Stations on a factory floor are marked with 13.56 MHz radio tags. The vehicle reads them from above with a reader that looks down through an opening in its steel floor plate. Something has to hold the reader across that opening without shielding it.

- Opening: 130 × 130 mm. Its centre, at the plate's top, is the datum.
- Threads in the plate: two M5, 78 mm either side of the datum on one line.
- Reader: 80 × 80 × 30 mm, 250 g, sensing face down. It has two ears with 5.5 mm holes, 48 mm either side of the datum on the same line.
- The floor is 30 mm below the plate's top, and the reader should stay close to it.
- Oil, dust and shocks from floor joints.
- One per vehicle, 200 a year.

The reader looks straight through whatever carries it. Metal would shield it at 13.56 MHz, so the carrier is a plastic plate. Acetal resists oil and is stiff enough to span the opening.

At 200 a year it is laser-cut from 5 mm sheet, with no mould and no second operation. It measures 100 × 180 mm with 8 mm corners. The length spans the 130 mm opening and leaves 25 mm resting on steel at each end. The width supports the whole 80 mm case.

Four 5.5 mm holes lie on the centre line: two at ±48 mm for the reader's ears and two at ±78 mm for the floor plate. The inner pair falls within the opening, so nuts have room below.

The plate lifts the reader by only its own 5 mm, to 35 mm above the floor. The reader's weight is 2.5 N, so the span hardly bends.

The part in CadQuery (millimetres):

```python
"""Tag carrier. Spans the tag reader's well."""

import cadquery as cq

TAG_PITCH = 96
CARRIER = (100, 180)
CARRIER_T = 5
CARRIER_PITCH = 156
CLEAR = {3: 3.4, 4: 4.5, 5: 5.5, 6: 6.6, 8: 9, 10: 11, 12: 13.5}

carrier = (
    cq.Workplane("XY")
    .rect(*CARRIER)
    .extrude(CARRIER_T)
    .edges("|Z")
    .fillet(8)
)
for pitch in (TAG_PITCH, CARRIER_PITCH):
    carrier = (
        carrier.faces(">Z")
        .workplane(origin=(0, 0, CARRIER_T))
        .pushPoints([(0, -pitch / 2), (0, pitch / 2)])
        .hole(CLEAR[5])
    )

result = carrier
```
